Under a robot's main brush sits a frame that owners take off to remove hair. x left, y rear, z above floor.

- Brush: 38 mm across, axis y 30, z 19. Its blades and tufts end at x ±75; its core is 18 mm across and 155 mm long. The core's ribs, which hold the blades, reach down to z 5.8 and end at x ±76.9. The brush can shift endways by 0.3 mm or more.
- The floating tray above ends at z 8, x ±83. Its catches are at x ±60 in front and ±70 behind, 24.2 mm from y 30, with upper edges at z 18. The tray swings up by 4 degrees at most, about y -12, z 19. The brush drive's housing stands on its right end, from x -83 outward, and reaches down to z 5.4.
- The brush's end cap, outer face x 82.8, must not slip out sideways or down.
- Behind the brush the tray has a throat, 110 mm wide inside at z 19 and 109.3 mm at z 25, up to y 58.7. Dirt must rise through it to the bin's inlet, whose lower edge is at z 27. A soft lip seal round the inlet presses on the throat's rear end, which this frame must close below.
- A rubber lip, 150 x 5.6 x 1 mm, hangs behind the brush to z 0.4.
- Door strips 5 mm high, or more as the robot pitches, must lift the tray against a 3 N spring.
- No tools. 30,000 a year.

Hands must pull it off, so it snaps on with four hooks and is moulded in ABS, which bends without breaking. Each hook is 1.7 mm thick and gives 0.6 mm over about 10.6 mm: 1.5 x 1.7 x 0.6 / 10.6² = 1.4 % strain. The barbs slope at 45 degrees behind, so a pull releases them. A window beside each hook lets the mould form its barb without a slide.

The plate is 2 mm thick, with a window of 157 x 34 mm. At z 8 the brush is 31 mm wide, so it passes freely in front and behind. At the window's ends the core's ribs have 1.6 mm, because the brush shifts endways; a window of 154 mm would leave them 0.1 mm, and they would rub. A tongue at the left stands up outside the end cap, and the plate lies under it.

Behind the window a hollow ramp climbs to z 25, just below the inlet, and forms the throat's floor. A rib down to z 3 backs the rubber lip.

A 5 mm strip would strike that rib. Two runners beside the window slope down to it at 15 degrees and lift the tray first. A 45 degree nose in front does the same for higher edges, up to z 7.1, where the tray meets its upper stop.

Mouldings of this length vary by a few tenths, so the frame has play at its sides. The ramp's top has 0.38 mm a side in the throat, and the plate ends at x -82.5 on the right, 0.5 mm from the drive's housing. A ramp 0.3 mm wider on each side would have 0.08 mm and could jam, and a plate out to x -83 would touch the housing.

CAD program (FreeCAD, mm):

```python
"""Brush guard."""

import math
import FreeCAD as App
import Part
from FreeCAD import Vector

SIDES = (1, -1)  # left, right
WALL = 2.0
THIN = 1.6
DRAFT, SLIM, SHUT = 1.0, 0.6, 3.5  # usual draft, that of tall walls, and that of edges along which the mould's halves shut
HEIGHT = 80
BRUSH_D = 38
BRUSH = (30, BRUSH_D / 2)
TRAY_X, TRAY_R, TRAY_Z = 83, 22.5, 8
THROAT_X = 57
THROAT_Y = 58.7
HOOKS, HOOK_W, HOOK_Z = [(60, -1), (-60, -1), (70, 1), (-70, 1)], 6.4, 18  # x, front or rear
GUARD_WINDOW, LIP, LIP_RIB_Z, GUARD_NOSE, RUNNER_L = (78.5, 17), (150, 1), 3, 2.8, 11
BIN_Y = 62
INLET_Z = (27, 39)


def pad(x0, x1, y0, y1, z, r=0):
    """The outline of a rectangle at z, its corners rounded by r."""
    if not r:
        return Part.makePolygon([Vector(x0, y0, z), Vector(x1, y0, z), Vector(x1, y1, z), Vector(x0, y1, z), Vector(x0, y0, z)])
    centres = [(x1 - r, y1 - r), (x0 + r, y1 - r), (x0 + r, y0 + r), (x1 - r, y0 + r)]
    arcs = [Part.makeCircle(r, Vector(x, y, z), Vector(0, 0, 1), 90 * i, 90 * i + 90) for i, (x, y) in enumerate(centres)]
    edges = []
    for arc, following in zip(arcs, arcs[1:] + arcs[:1]):
        edges += [arc, Part.makeLine(arc.valueAt(arc.LastParameter), following.valueAt(following.FirstParameter))]
    return Part.Wire(edges)


def block(x0, x1, y0, y1, z0, z1):
    return Part.makeBox(x1 - x0, y1 - y0, z1 - z0, Vector(x0, y0, z0))


def drafted(x0, x1, y0, y1, z0, z1, draft, r=0):
    """The rectangle at z0, extruded to z1 and narrowing on the way by draft."""
    d = abs(z1 - z0) * math.tan(math.radians(draft))
    far = pad(x0 + d, x1 - d, y0 + d, y1 - d, z1, r - d if r else 0)
    return Part.makeLoft([pad(x0, x1, y0, y1, z0, r), far], True, True)


def extruded_x(points, x0, x1):
    """An outline in (y, z), extruded from x0 to x1."""
    wire = Part.makePolygon([Vector(x0, y, z) for y, z in [*points, points[0]]])
    return Part.Face(wire).extrude(Vector(x1 - x0, 0, 0))


GUARD_Z = TRAY_Z - WALL
RAMP_TOP = INLET_Z[0] - 2
LIP_Y = BRUSH[0] + GUARD_WINDOW[1] + THIN


def ramp(inset):
    """The floor of the suction throat, rising from the guard to the bin's inlet. Its upright end slides on the bin's lip seal."""
    foot, end = BRUSH[0] + GUARD_WINDOW[1] + 1.3 * inset, THROAT_Y - 0.1 - inset
    top = RAMP_TOP - 4 * inset
    side = [(foot, GUARD_Z), (end + 1, GUARD_Z), (end + 1, top), (end - 1.2, top), (foot, TRAY_Z)]
    x = THROAT_X - WALL - 0.55 - inset  # leaves play at the top, where the throat narrows
    return extruded_x(side, -THROAT_X, THROAT_X).common(drafted(-x, x, 0, end, GUARD_Z, HEIGHT, SLIM))


HOOK_FACE = TRAY_R + 1.9  # the hooks' inner faces, from the brush's axis


def barb_window(x, way):
    """A window beside a hook's root, under its barb."""
    y0, y1 = sorted(BRUSH[0] + way * (HOOK_FACE - 0.1 - d) for d in (0, 1.7))
    return block(x - HOOK_W / 2, x + HOOK_W / 2, y0, y1, GUARD_Z, TRAY_Z)


y, face = BRUSH[0], HOOK_FACE
guard = Part.Face(pad(0.5 - TRAY_X, TRAY_X, y - face - 1.6, y + face + 1.6, GUARD_Z, 2)).extrude(Vector(0, 0, WALL))  # clears the drive's housing on the right
guard = guard.fuse(block(-THROAT_X, THROAT_X, y, THROAT_Y, GUARD_Z, TRAY_Z)).removeSplitter()
guard = guard.cut(drafted(-GUARD_WINDOW[0], GUARD_WINDOW[0], y - GUARD_WINDOW[1], y + GUARD_WINDOW[1], TRAY_Z, GUARD_Z, -DRAFT, 3))
guard = guard.fuse(block(TRAY_X - 1, TRAY_X + 1.8, y - 8, y + 8, GUARD_Z, TRAY_Z))
guard = guard.fuse(block(TRAY_X + 0.2, TRAY_X + 1.8, y - 8, y + 8, TRAY_Z, TRAY_Z + 3))  # keeps the brush's end cap in
guard = guard.fuse(ramp(0)).removeSplitter()
guard = guard.cut(ramp(THIN))
guard = guard.fuse(drafted(-LIP[0] / 2, LIP[0] / 2, LIP_Y - THIN + 0.1, LIP_Y, GUARD_Z, LIP_RIB_Z, SLIM))  # carries the rubber lip

front, rib = y - face - 1.5, LIP_Y - THIN
nose_side = [
    (front, GUARD_Z),
    (front + 0.5, GUARD_Z),
    (front + 0.5, TRAY_Z - 0.5),
    (front - GUARD_NOSE + 1, GUARD_Z + GUARD_NOSE + 1),
    (front - GUARD_NOSE, GUARD_Z + GUARD_NOSE + 1),
    (front - GUARD_NOSE, GUARD_Z + GUARD_NOSE),
]
guard = guard.fuse(extruded_x(nose_side, HOOK_W - HOOKS[0][0], HOOKS[0][0] - HOOK_W))  # a sill lifts the tray by this nose and the runners
runner = [(rib - RUNNER_L, GUARD_Z), (rib, LIP_RIB_Z), (LIP_Y, LIP_RIB_Z), (LIP_Y + RUNNER_L / 2, GUARD_Z)]
for s in SIDES:
    guard = guard.fuse(extruded_x(runner, s * (GUARD_WINDOW[0] + 1.5), s * (GUARD_WINDOW[0] + 1.5 + WALL)))
guard = guard.removeSplitter()

for x, way in HOOKS:
    guard = guard.cut(barb_window(x, way))
    hook = [
        (face - 0.1, TRAY_Z),
        (face + 1.6, TRAY_Z),
        (face + 1.3, HOOK_Z + 3.4),
        (face + 0.3, HOOK_Z + 3.4),
        (face - 0.8, HOOK_Z + 1.1),
        (face - 0.8, HOOK_Z + 0.6),
        (face - 0.2, HOOK_Z),
    ]  # 45 degrees behind the barb: it pulls off by hand
    body = extruded_x([(y + way * u, v) for u, v in hook], x - HOOK_W, x + HOOK_W)
    guard = guard.fuse(body.common(drafted(x - HOOK_W / 2, x + HOOK_W / 2, -9, BIN_Y, TRAY_Z, HOOK_Z + 4, SHUT)))

result = guard.removeSplitter()
Part.show(result)
```
